- Upright axle that takes a motor's turn down to a pinion, which walks round a fixed gear and swings a toy robot arm.
- Datum: upper face of a bearing ring, 6.2 mm bore and 2 mm thick. Above the ring is a 7.6 mm recess, 3.9 mm deep.
- Motor end: a cross socket for 5.9 mm axles with 2.2 mm ribs, open at +46 mm, floor at +52.5.
- Pinion: cross bore, hub from -21.7 to -15.6 mm, pitch radius 10 mm. At the top the bore opens in a 45 degree cone, 6.5 mm across at the hub's face. It must stay at that height.
- A split ring, 5.2 mm bore and 1.4 mm thick, is available to snap on under the hub.
- A fixed surface lies at -26.1 mm.
- The axle goes in from above through the ring; the pinion follows from below.
- Motor stall 0.15 N m.
- 20,000 a year.

At stall the teeth push with 0.15/0.010 = 15 N, about 16 N with the pressure angle, some 20 mm below the bearing. That bends the cross section to about 16 x 19.5/13.4 = 23 MPa. Glass-filled nylon carries this and is about twice as stiff as acetal, which keeps the overhung pinion in mesh.

The axle must not drop, so a 7.2 mm flange stands on the ring, inside its recess. The pinion rests against a round shoulder above, whose edge sits 0.3 mm deep in the cone of the bore. That shoulder is only 5.9 mm across, so it passes the 6.2 mm ring when the axle is dropped in. Below the hub a groove of 5.2 mm takes the split ring, with 0.05 mm of play each way.

The length is 76.5 mm: the top ends 0.5 mm short of the socket's floor, and the foot runs 1.6 mm above the fixed surface. Injection moulding with the parting along the axis forms the flange, shoulder and groove without slides.

CAD program (build123d, mm):

```python
"""Drive axle. z = 0 is its lower end; the brief's datum, the upper face of the bearing ring, lies at z = 24.5. The axle stands by its flange on that ring. The pinion lies between a shoulder, which passes the ring, and a clip."""

from build123d import *

PITCH = 10
THICK = 9.8
HALF = THICK / 2
RING_LENGTH = 2
LEAD_IN = 0.3
AXLE, AXLE_RIB, AXLE_ROOT = 5.9, 2.2, 1
AXLE_DRIVE = 76.5
FLANGE, FLANGE_THICK = 7.2, 1.6  # lies in the mouth of a hole and stops an upright axle on its ring
CLIP_BORE = 5.2
CLIP_THICK = 1.4
CLIP_PLAY = 0.05
WALL = 1.6
BLEND = WALL / 2
FACE = 8
PINION_HUB = 1.2
GEAR_Z = 23
FOOT_Z = 33
PINION_Z = GEAR_Z + 0.5
UPRIGHT = (Align.CENTER, Align.CENTER, Align.MIN)


def spun(points, blends=()):
    """A solid of revolution about z, from its (radius, z) outline; the corners listed as blends are rounded."""
    with BuildPart() as solid:
        with BuildSketch(Plane.XZ) as section:
            Polygon(*points, align=None)
            for r, z in blends:
                fillet(section.vertices().sort_by_distance((r, z, 0))[0], BLEND)
        revolve(axis=Axis.Z)
    return solid.part


def cross(grow=0.0):
    """Section of a cross axle."""
    with BuildSketch() as section:
        Rectangle(PITCH, AXLE_RIB + grow)
        Rectangle(AXLE_RIB + grow, PITCH)
        fillet(section.vertices().sort_by_distance((0, 0, 0))[:4], AXLE_ROOT - grow / 2)
        Circle((AXLE + grow) / 2, mode=Mode.INTERSECT)
    return section.sketch


def cross_axle(length):
    with BuildPart() as axle:
        extrude(cross(), amount=length)
        add(spun([(0, 0), (AXLE / 2 - 0.5, 0), (AXLE, AXLE / 2 + 0.5), (AXLE, length - AXLE / 2 - 0.5), (AXLE / 2 - 0.5, length), (0, length)]), mode=Mode.INTERSECT)
    return axle.part


def stopped_axle(length, flanges, clip_z):
    """A cross axle with flanges, each by its diameter and its underside, and a groove for the clip at that height."""
    low, high = clip_z - CLIP_PLAY, clip_z + CLIP_THICK + CLIP_PLAY
    with BuildPart() as axle:
        add(cross_axle(length))
        for across, z in flanges:
            with Locations((0, 0, z)):
                Cylinder(across / 2, FLANGE_THICK, align=UPRIGHT)
        add(spun([(CLIP_BORE / 2, low), (AXLE, low), (AXLE, high), (CLIP_BORE / 2, high)]), mode=Mode.SUBTRACT)
    return axle.part


DRIVE_CLIP_Z = FACE / 2 - PINION_HUB - CLIP_PLAY - CLIP_THICK

ring = FOOT_Z + PITCH + RING_LENGTH / 2 - (PINION_Z - FACE / 2)

result = stopped_axle(AXLE_DRIVE, [(AXLE, FACE / 2 + HALF - LEAD_IN), (FLANGE, ring)], DRIVE_CLIP_Z)
```
